A small gearmotor turns a camera head about its pan axis through one pair of spur gears. This is the driving gear.

- Motor shaft: 2 mm, with a flat 0.75 mm from its axis, standing 2.3 mm out of the motor's face.
- Driven gear: brass, module 0.3, 20 degrees, 55 teeth, 10.2 mm away. Its face lies 0.29 to 2.09 mm from the motor's face. Its profile shift can still be matched to this part.
- Torque: 26 mN m when the overload clutch slips, up to 39 if the clutch's friction rises.
- Speed: up to 15 rpm, both ways.
- Dry, inside a sealed housing, with little chance of relubrication.
- Quantity: 200 a year.

The centres settle the tooth count: 2 x 10.2 / 0.3 - 55 = 13. At 20 degrees, fewer than 17 teeth are undercut, and 13 need a shift of at least (17 - 13) / 17 = 0.24. I take +0.4, and the gear takes -0.4 so that the centres hold. The tip diameter becomes 4.74 mm.

The blank is turned from stainless 303, broached for the shaft's flat and hobbed. Steel suits the part whose teeth meet four times as often as the brass gear's.

At 2.2 mm wide, and 0.1 mm off the motor's face, it overlaps the gear by about 0.2 mm on each side. At worst the tooth load is 39 / 1.95 = 20 N, about 106 MPa at the tooth's root with a form factor of 0.35.

The bore has 0.03 mm of play for retaining compound. Between it and the tooth roots 0.68 mm of metal is left, too little for a set screw.

CAD program (build123d, mm):

```python
"""Pan pinion. z = 0 is its end towards the motor, 0.1 off the motor's face; z rises away from the motor."""

import math
from build123d import *

LEAD_IN = 0.3
MODULE, BACKLASH = 0.3, 0.03
PINIONS = {"pan": (13, 0.4), "tilt": (20, 0)}
MOTOR_SHAFT_D = 2
MOTOR_FLAT = 0.75
PINION_W = 2.2
PINION_PLAY = 0.03


def plain_ring(outside, bore, height, edge=0.1, mouth=0.15):
    """Outer and inner outline of a ring with broken edges."""
    return [(outside / 2, 0, edge), (outside / 2, height, edge)], [(bore / 2, 0, mouth), (bore / 2, height, mouth)]


PINION_BLANKS = {axis: plain_ring(MODULE * (teeth + 2 + 2 * shift), 2 * MOTOR_FLAT, PINION_W, 0, 0.4) for axis, (teeth, shift) in PINIONS.items()}
DOWN = (Align.CENTER, Align.CENTER, Align.MAX)


def on_level(z, facing, spots):
    """Places (x, y) on a level face that looks up or down."""
    return [Pos(x, y, z) * Rot(0 if facing > 0 else 180, 0, 0) for x, y in spots]


def lead_ins(places, d, size=LEAD_IN):
    with Locations(*places):
        Cone(d / 2 - size, d / 2 + size, 2 * size, align=DOWN, mode=Mode.SUBTRACT)


def gear_outline(teeth, shift):
    """Involute teeth of 20 degrees, one centred on +x."""
    pitch = MODULE * teeth / 2
    base, tip, root = pitch * math.cos(math.radians(20)), pitch + (1 + shift) * MODULE, pitch - (1.25 - shift) * MODULE
    roll = lambda r: math.tan(math.acos(min(base / r, 1))) - math.acos(min(base / r, 1))
    thickness = MODULE * (math.pi / 2 + 2 * shift * math.tan(math.radians(20))) - BACKLASH
    half = lambda r: thickness / (2 * pitch) + roll(pitch) - roll(r)
    start = max(base, root)
    with BuildSketch() as outline:
        with BuildLine():
            for tooth in range(teeth):
                at = lambda r, side, k=tooth: (r * math.cos(math.tau * k / teeth + side * half(r)), r * math.sin(math.tau * k / teeth + side * half(r)))
                for side in (-1, 1):
                    ThreePointArc(at(start, side), at(tip - MODULE, side), at(tip, side))
                    if start > root:
                        Line(at(root, side), at(start, side))
                RadiusArc(at(tip, -1), at(tip, 1), -tip)
                RadiusArc(at(root, 1), at(root, -1, tooth + 1), -root)
        make_face()
    return outline.sketch


def spur_gear(blank, teeth, shift, width):
    with BuildPart() as gear:
        extrude(gear_outline(teeth, shift), width)
        bore = 2 * blank[1][0][0]
        Hole(bore / 2)
        lead_ins(on_level(0, -1, [(0, 0)]) + on_level(width, 1, [(0, 0)]), bore, blank[1][0][2])
    return gear.part


def flatted(play=0.0):
    """The section of the gearmotor's shaft, with its flat."""
    with BuildSketch() as outline:
        Circle((MOTOR_SHAFT_D + play) / 2)
        with Locations((MOTOR_FLAT + play / 2, 0)):
            Rectangle(1, MOTOR_SHAFT_D, align=(Align.MIN, Align.CENTER), mode=Mode.SUBTRACT)
    return outline.sketch


axis = "pan"

with BuildPart() as pinion:
    add(spur_gear(PINION_BLANKS[axis], *PINIONS[axis], PINION_W))
    extrude(flatted(PINION_PLAY), PINION_W, mode=Mode.SUBTRACT)

result = pinion.part
```
